Six fans in a row push air through a server, and this part holds them as one unit that lifts out upward. Each fan is 40 x 40 x 56 mm and weighs 90 g. Its bore is 37.6 mm, and M3 inserts in its front face sit at two opposite corners, lower left and upper right seen from the front, 16 mm across and 16 mm up or down from its centre.

Use the first fan's centre, the fans' front faces and the floor's top as datum. Seen from the front, fans follow to the right every 44.5 mm, with centres 20.8 mm above the floor. Three M3 studs stand 7 mm out of the floor, 20 mm ahead of the front faces, at 9, 111 and 209 mm along the row. The cover's underside is 41.8 mm up. Ahead, 40 mm is free. Air must not run back between the fans. Quantity: 3,000 a year.

Air would run back through the 4.5 mm gaps between fans, so the fans hang on one continuous web that closes them. The web stands against their front faces and overhangs the end fans by 2 mm. The load is only 6 x 90 g = 540 g, so 0.8 mm galvanised steel is enough once it is folded.

A foot runs 27 mm forward over the three studs, where a nut driver reaches them from above. A shorter flange, 12 mm, stiffens the top edge. It ends 0.2 mm under the cover and leaves little for air to slip over.

Each fan has a 35 mm air hole and two 3.2 mm screw holes. Opening the air hole to the full 37.6 mm bore would leave 2.2 mm of metal beside the screws. At 35 mm it is 3.5 mm, at the price of a narrow ring of shadow on the blades.

It is turret-punched and folded. All holes are round, so standard punches do.

CAD program (FreeCAD, mm):

```python
"""Fan bracket, drawn at its place in the server.

The first fan's centre is at x = -179, the fans' front faces are at y = 278
and the floor's top is at z = 1; y runs to the rear.
"""

import math

import FreeCAD as App
import Part
from FreeCAD import Vector

PAN_T = 1.0
SHEET = 0.8
FAN_PITCH, FAN_Z, FAN_ROWS = 44.5, 21.8, [(-179, 278, 6), (134.5, 404, 2)]
FAN_SCREWS, FAN_STUDS = [(-16, -16), (16, 16)], [(-170, 258), (-68, 258), (30, 258), (130, 384), (185, 384)]

row = 0

x, y, count = FAN_ROWS[row]
xs = [x + FAN_PITCH * i for i in range(count)]
top = 42.6
bend = 2 * SHEET  # outer bend radius


def bend_arc(z, radius, start, end):
    """Arc about the bend centre at height z, between two angles in degrees."""
    points = []
    for angle in (start, (start + end) / 2, end):
        a = math.radians(angle)
        points.append(Vector(x - 22, y - bend + radius * math.cos(a), z + radius * math.sin(a)))
    return Part.Arc(*points).toShape()


def line(y1, z1, y2, z2):
    return Part.LineSegment(Vector(x - 22, y1, z1), Vector(x - 22, y2, z2)).toShape()


# Bent sheet: foot, web and top flange
profile = Part.Wire([
    line(y - 27, PAN_T, y - bend, PAN_T),
    bend_arc(PAN_T + bend, bend, -90, 0),
    line(y, PAN_T + bend, y, top - bend),
    bend_arc(top - bend, bend, 0, 90),
    line(y - bend, top, y - 12, top),
    line(y - 12, top, y - 12, top - SHEET),
    line(y - 12, top - SHEET, y - bend, top - SHEET),
    bend_arc(top - bend, bend - SHEET, 90, 0),
    line(y - SHEET, top - bend, y - SHEET, PAN_T + bend),
    bend_arc(PAN_T + bend, bend - SHEET, 0, -90),
    line(y - bend, PAN_T + SHEET, y - 27, PAN_T + SHEET),
    line(y - 27, PAN_T + SHEET, y - 27, PAN_T),
])
bracket = Part.Face(profile).extrude(Vector(xs[-1] - x + 44, 0, 0))

# Fan openings and their screw holes
rearward = Vector(0, -1, 0)
openings = [Part.makeCylinder(17.5, SHEET, Vector(fx, y, FAN_Z), rearward) for fx in xs]
screws = [
    Part.makeCylinder(1.6, SHEET, Vector(fx + dx, y, FAN_Z + dz), rearward)
    for fx in xs
    for dx, dz in FAN_SCREWS
]

# Stud holes in the foot
studs = [
    Part.makeCylinder(3.4 / 2, 3, Vector(p[0], p[1], 0))
    for p in FAN_STUDS
    if abs(p[1] - y) < 30
]

result = bracket.cut(openings + screws + studs)
Part.show(result)
```
